- Closes the flat underside of a drone's wing panel, whose hollow foam cores are open below. One per panel, 400 a year.
- Datum: x from the wing's leading edge, y outboard from the panel's middle rib.
- The cores offer a recess 3 mm deep, starting at x = 18.75. The aileron's round nose, radius 12.5, turns about x = 252 and needs 1 mm of air.
- Root and tip ribs stand at y = −357 and +357. The middle rib ends on top of the skin.
- A servo cover, 76 x 56 and 2 mm thick, sits in it, 1 mm deep from the underside: x = 112 to 188, y = −66 to −10. It is screwed to a frame glued on the skin's inner face, and must come off for service.
- A screw boss of 10 mm comes down through it at (172, −337).
- Air load at 25 m/s; wet grass and handling.

The underside of this wing is flat, which is the reason to leave it off the mould: the cores can then be hollowed from below and drawn straight out. What remains is a sheet, laser-cut from 3 mm self-skinned foam to fill the recess flush.

It runs from x = 18.75 to 238.5. The rear edge is 13.5 mm ahead of the hinge line, the aileron's nose radius plus its 1 mm gap. At 714 mm long it reaches from root rib to tip rib in one piece, so it bridges the joint between the two cores and stiffens it.

The servo's opening is 77 x 57 mm, 0.5 mm larger than the cover all round, with corners of 3.5 mm. The boss has a 10.5 mm hole.

The cut-outs lie on one side of the middle, but the sheet has no up or down. Turned over, the same piece fits the other wing.

The part in CadQuery (millimetres):

```python
"""Wing lower skin. y runs outboard from the middle rib."""

import math
import cadquery as cq

PLY = 3
FOAM_SKIN = 3
HALF_WIDTH = 227
CLARK_CHIN = [(1.25, 1.5), (2.8, 0.45), (5, 0)]  # fuller than the true section, to meet the flat lower skin
CHORD, TIP, HINGE, NOSE_R, LINK = 355, 947, 252, 12.5, 92
PIN = (172, 13)
PANEL_SCREW_Y = 250
BLOCK_BOSS = 10
HINGE_GAP = 1
SERVO_MID = -10.1
SERVO_Z, SERVO_INBOARD = 13.2, 36  # axis above the underside; ears inboard of the middle rib
HOLDER_X = 38
HOLDER_Y = (-30, 26)


def plate(x0, x1, y0, y1):
    return (
        cq.Workplane("XY")
        .center((x0 + x1) / 2, (y0 + y1) / 2)
        .rect(x1 - x0, y1 - y0)
        .extrude(FOAM_SKIN / 2, both=True)
    )


mid_y = (HALF_WIDTH + TIP) / 2
core_length = (TIP - HALF_WIDTH - 3 * PLY) / 2

# Where the lower skin begins and ends.
skin_x = (CLARK_CHIN[-1][0] * CHORD / 100 + 1, HINGE - NOSE_R - HINGE_GAP)

servo_x = HINGE - math.sqrt(LINK ** 2 - (SERVO_Z - NOSE_R) ** 2)

reach = core_length + PLY / 2
holder = (
    plate(-HOLDER_X - 0.5, HOLDER_X + 0.5, HOLDER_Y[0] - 0.5, HOLDER_Y[1] + 0.5)
    .edges("|Z")
    .fillet(3.5)
    .translate((servo_x + SERVO_MID, -SERVO_INBOARD, 0))
)
boss = (
    cq.Workplane("XY")
    .center(PIN[0], PANEL_SCREW_Y - mid_y)
    .circle((BLOCK_BOSS + 0.5) / 2)
    .extrude(FOAM_SKIN, both=True)
)
skin = plate(*skin_x, -reach, reach).cut(holder).cut(boss)

result = skin
```
